- Houses the mainspring of an eight-day clock and drives its going train, one turn in 69 hours.
- Distances run forward from the rear plate's inner face.
- Spring: 24 × 0.45 × 3050 mm, up to 1.46 N m. Its outer end has a hole for a 2 mm hook, pressed into the barrel at mid-width.
- Arbor: 6.95 mm journals, and a 12 mm core from 4.7 to 29.1.
- Driven pinion: 10 leaves, module 0.6, 20°, shift +0.4, 36 mm from the barrel's axis, from 2.5 to 6.5. It must turn 11 times for each turn of the barrel.
- A separate pressed disc, 1.5 thick, closes the front.
- Room: a wheel behind reaches 2.5, click work in front begins at 31.1, and a 4.95 mm arbor passes 36.5 mm from the axis.
- 60 a year.

A spring gives most turns when it fills about half the free space. Its edge area is 3050 × 0.45 = 1,373 mm², and a 60 mm bore round the 12 mm core leaves 2,714, so it fills 51%.

Eleven to one on 10 leaves asks for 110 teeth. A shift of −0.4 keeps the 36 mm centres. The tips reach 33.4 mm from the axis and pass the nearby arbor by 0.7. The drum is 63.5 mm outside, just under the teeth's root at 64.0, so the hob runs out freely.

The barrel lies from 3.1 to 30.7. A 1.5 mm floor and the disc leave 24.6 mm inside for the 24 mm spring, and 0.1 mm at each arbor shoulder. The disc presses into a 61 mm recess. A 2 mm hole through the wall takes the hook.

C360 brass, turned with bore and rim in one holding, then hobbed.

The model, in CadQuery:

```python
"""Barrel, about its own axis, with Z forward from the front plate's front face.

The rear plate's inner face, from which the brief measures, is at Z = AFT = -42.5."""

from math import acos, cos, degrees, pi, radians, sin, tan
import cadquery as cq


def polar(r, angle):
    return r * cos(radians(angle)), r * sin(radians(angle))


PLATE_T = 2.5
GAP = 40
AFT = -PLATE_T - GAP
SHIFT, BACKLASH = 0.4, 0.04
GREAT = (0.6, 110, -SHIFT)

BARREL_D, BARREL_BORE, BARREL_BACK, BARREL_FRONT, BARREL_END = 63.5, 60, AFT + 3.1, -11.8, 1.5
JOURNAL = 7
GREAT_T = 3


def gear(module, teeth, shift, z, thickness):
    """Involute teeth of 20 degrees, the first on +X."""
    pressure, tip = radians(20), module * (teeth / 2 + 1 + shift)
    base, root = module * teeth / 2 * cos(pressure), module * (teeth / 2 + shift - 1.25)
    half = (pi / 2 + 2 * shift * tan(pressure) - BACKLASH / module) / teeth + tan(pressure) - pressure
    flank = [(r, degrees(half - tan(acos(base / r)) + acos(base / r))) for r in (root, (root + tip) / 2, tip)]
    (_, a_root), (middle, a_middle), (_, a_tip) = flank

    outline = cq.Workplane("XY", origin=(0, 0, z)).moveTo(*polar(root, -a_root))
    for k in range(teeth):
        way = 360 * k / teeth
        if k > 0:
            outline = outline.lineTo(*polar(root, way - a_root))
        outline = (
            outline.threePointArc(polar(middle, way - a_middle), polar(tip, way - a_tip))
            .threePointArc(polar(tip, way), polar(tip, way + a_tip))
            .threePointArc(polar(middle, way + a_middle), polar(root, way + a_root))
        )
    return outline.close().extrude(thickness)


def turned(z, *steps):
    """Round steps (diameter, end) along Z, from z."""
    profile = cq.Workplane("XZ").moveTo(0, z)
    for d, end in steps:
        profile = profile.lineTo(d / 2, z).lineTo(d / 2, end)
        z = end
    return profile.lineTo(0, z).close().revolve(360, (0, 0, 0), (0, 1, 0))


SPRING_Z = (BARREL_BACK + BARREL_FRONT) / 2
HOOK_WAY = 30

hook_plane = cq.Plane(
    origin=(*polar(BARREL_D / 2, -HOOK_WAY), SPRING_Z),
    xDir=(0, 0, 1),
    normal=(*polar(1, -HOOK_WAY), 0),
)
hook_hole = cq.Workplane(hook_plane).circle(2 / 2).extrude(-3)

result = (
    gear(*GREAT, BARREL_BACK, GREAT_T)
    .union(turned(BARREL_BACK + GREAT_T, (BARREL_D, BARREL_FRONT)))
    .cut(
        turned(
            BARREL_BACK,
            (JOURNAL, BARREL_BACK + BARREL_END),
            (BARREL_BORE, BARREL_FRONT - BARREL_END),
            (BARREL_BORE + 1, BARREL_FRONT),
        )
    )
    .cut(hook_hole)
)
```
